- Steadies the upper rotor of a small flying toy: it keeps its plane when the toy tips, and steers the blades through two links.
- Datum: its pivot centre, on the rotor axis.
- Hub: 3.6 mm, with two level 1.2 mm pivots. Their tips are 5.6 mm apart, and their shoulders 4.96.
- The bar lies square to the pivots, 42° behind the blades as the rotor turns anticlockwise.
- It tilts 15° each way and must stop there.
- Links: sockets for 1.7 mm balls, level with the pivots. With x along the blades and y 90° anticlockwise from it, their centres are (0.9, -6.4) and (-0.9, 6.4).
- Room: 95 mm from the axis, and with the bar level 9.3 mm above the pivots, where the toy's height of 155 mm ends.
- It is fitted after the rest of its rotor, from above, by hand and without tools. Up to 3,000 rpm.
- 200,000 a year.

Fitting by hand without tools means a snap, so the ring must stretch and recover. In PP, with cheeks of 0.7 mm round an opening of 5.4 x 5 mm, it springs over pivot tips 5.6 mm apart and catches 0.3 mm on each. Ramps under the holes lead the pivots in.

Inertia grows with the square of the distance, so I put the mass at the ends: discs 9 mm across, centred 43.5 mm out on a 1.6 mm rod. The whole bar is 96 mm long. The discs are cored from below, because solid ones would sink and cool slowly. Ring, rod, discs and balls come from one shot, with no metal weights to fit or lose.

Two pads inside the ring leave 4.6 mm round the hub. With the ring 3.2 mm high they meet its 3.6 mm body at 15°, which is the stop.

A loop stands on the ring, with its top 9.3 mm above the pivots.

CAD program (CadQuery, mm):

```python
"""Upper flybar. Here the bar lies along x and the pivots along y; the blades lie 42° anticlockwise from x."""

import math
import cadquery as cq

SHUT_OFF = 3.5  # lean of a window where the mould's halves meet
PLAY = 0.2
FLYBAR_ANGLE = 42
TRUNNION_D = 1.2
FLYBAR_TRUNNION = 2.8
BARB = 0.3  # so far a flybar's ring catches under each trunnion
STUD = (0.9, 6.4)
BALL_D = 1.7
NECK_D = 1
RING, RING_OPENING, RING_H = (6.8, 6.4), (5.4, 5), 3.2  # long thin cheeks, which spring over the trunnions
RING_STOP_GAP, RING_STOP_W = 4.6, 1  # a pad in each end of the opening meets the hub
PIVOT_EDGE = 0.2  # chamfer at the pivot holes' mouths
ROD_D, WEIGHT_X, WEIGHT_D, WEIGHT_H = 1.6, 43.5, 9, 5.4
LOOP_W, LOOP_T, LOOP_OPENING, LOOP_KNEE, LOOP_TOP = 2.4, 1.4, 4, 5.4, 9.3


def stud_places(hand, at=STUD):
    return [(way * at[0], -way * hand * at[1]) for way in (1, -1)]


def ball_stud(plane, reach):
    """A ball at the plane's origin, on a neck and a cone that reach back along its x."""
    neck, r = math.sqrt(BALL_D ** 2 - NECK_D ** 2) / 2, BALL_D / 2
    return (
        cq.Workplane(plane)
        .moveTo(-r, 0)
        .threePointArc((0, r), (neck, NECK_D / 2))
        .lineTo(neck + 0.3, NECK_D / 2)
        .lineTo(2.3, 0.95)
        .lineTo(reach, 0.95)
        .lineTo(reach, 0)
        .close()
        .revolve(360, (0, 0, 0), (1, 0, 0))
    )


def gable(width, top, foot=1.3):
    """The outline of the top loop, or of its opening; its sides lean in toward the top."""
    side = [(width / 2, foot), (width / 2, LOOP_KNEE), (width / 8, top)]
    return side + [(-y, z) for y, z in side[::-1]]


def pivot_hole(way, beyond=1):
    """Through one cheek of a flybar's ring, with a chamfer at its outer mouth."""
    r, inside, outside = (TRUNNION_D + PLAY) / 2, RING_OPENING[1] / 2, RING[1] / 2
    outline = [(0, inside), (r, inside), (r, outside - PIVOT_EDGE), (r + PIVOT_EDGE, outside), (r + PIVOT_EDGE, outside + beyond), (0, outside + beyond)]
    return (
        cq.Workplane("XY")
        .polyline([(way * x, way * y) for x, y in outline])
        .close()
        .revolve(360, (0, 0, 0), (0, 1, 0))
    )


hand = 1

bar = cq.Workplane("XY").box(*RING, RING_H).edges("|Z").fillet(0.8)
bar = bar.union(cq.Workplane("XZ").circle(2).extrude(RING[1] / 2, both=True))

rod = WEIGHT_X - WEIGHT_D / 2 + 0.6
half = [(RING[0] / 2 - 0.5, 1.4), (RING[0] / 2, 1.4), (RING[0] / 2 + 2, ROD_D / 2)]
bar = bar.union(
    cq.Workplane("XZ")
    .polyline([(-rod, 0), (rod, 0), (rod, ROD_D / 2), *half[::-1], *[(-x, r) for x, r in half], (-rod, ROD_D / 2)])
    .close()
    .revolve(360, (0, 0, 0), (1, 0, 0))
)

r, h = WEIGHT_D / 2, WEIGHT_H / 2
for x in (WEIGHT_X, -WEIGHT_X):
    bar = bar.union(
        cq.Workplane("XZ", origin=(x, 0, 0))
        .moveTo(0, h)
        .threePointArc((r / 2, h - 0.22), (r - 0.3, h - 0.75))
        .lineTo(r - 0.05, h - 1.1)
        .lineTo(r, 0)
        .lineTo(r - 0.05, 1.1 - h)
        .lineTo(r - 0.3, 0.75 - h)
        .lineTo(r - 1.1, 0.4 - h)
        .lineTo(r - 1.2, h - 1.5)
        .lineTo(0, h - 1.1)  # cored from below
        .close()
        .revolve(360, (0, 0, 0), (0, 1, 0))
    )

for x, y in stud_places(hand):
    stud = ball_stud(cq.Plane(origin=(x, y, 0), xDir=(0, -y, 0), normal=(0, 0, 1)), 3)
    bar = bar.union(stud.rotate((0, 0, 0), (0, 0, 1), hand * FLYBAR_ANGLE))

bar = bar.cut(cq.Workplane("XY").box(*RING_OPENING, 6).edges("|Z").fillet(0.3))
bar = bar.union(
    cq.Workplane("XY")
    .rarray(RING_OPENING[0], 1, 2, 1)
    .box(RING_OPENING[0] - RING_STOP_GAP, RING_STOP_W, RING_H)
)

if hand > 0:
    lean = (LOOP_TOP + 1) * math.tan(math.radians(SHUT_OFF))
    sides = (
        cq.Workplane("XZ")
        .polyline([
            (-LOOP_W / 2, 0),
            (LOOP_W / 2, 0),
            (LOOP_W / 2 - lean, LOOP_TOP + 1),
            (lean - LOOP_W / 2, LOOP_TOP + 1),
        ])
        .close()
        .extrude(RING[1], both=True)
    )
    loop = (
        cq.Workplane("YZ")
        .polyline(gable(RING[1], LOOP_TOP) + gable(LOOP_OPENING, LOOP_TOP - LOOP_T)[::-1])
        .close()
        .extrude(LOOP_W, both=True)
        .intersect(sides)
    )
    bar = bar.union(loop)

for way in (1, -1):
    bar = bar.cut(pivot_hole(way))

# ramps that lead the trunnions in; they end under the holes
half = [(FLYBAR_TRUNNION + 0.05, -2), (FLYBAR_TRUNNION - BARB, -1.4)]
bar = bar.cut(
    cq.Workplane("YZ")
    .polyline(half + [(-y, z) for y, z in half[::-1]])
    .close()
    .extrude((TRUNNION_D + 0.1) / 2, both=True)
)

result = bar
```
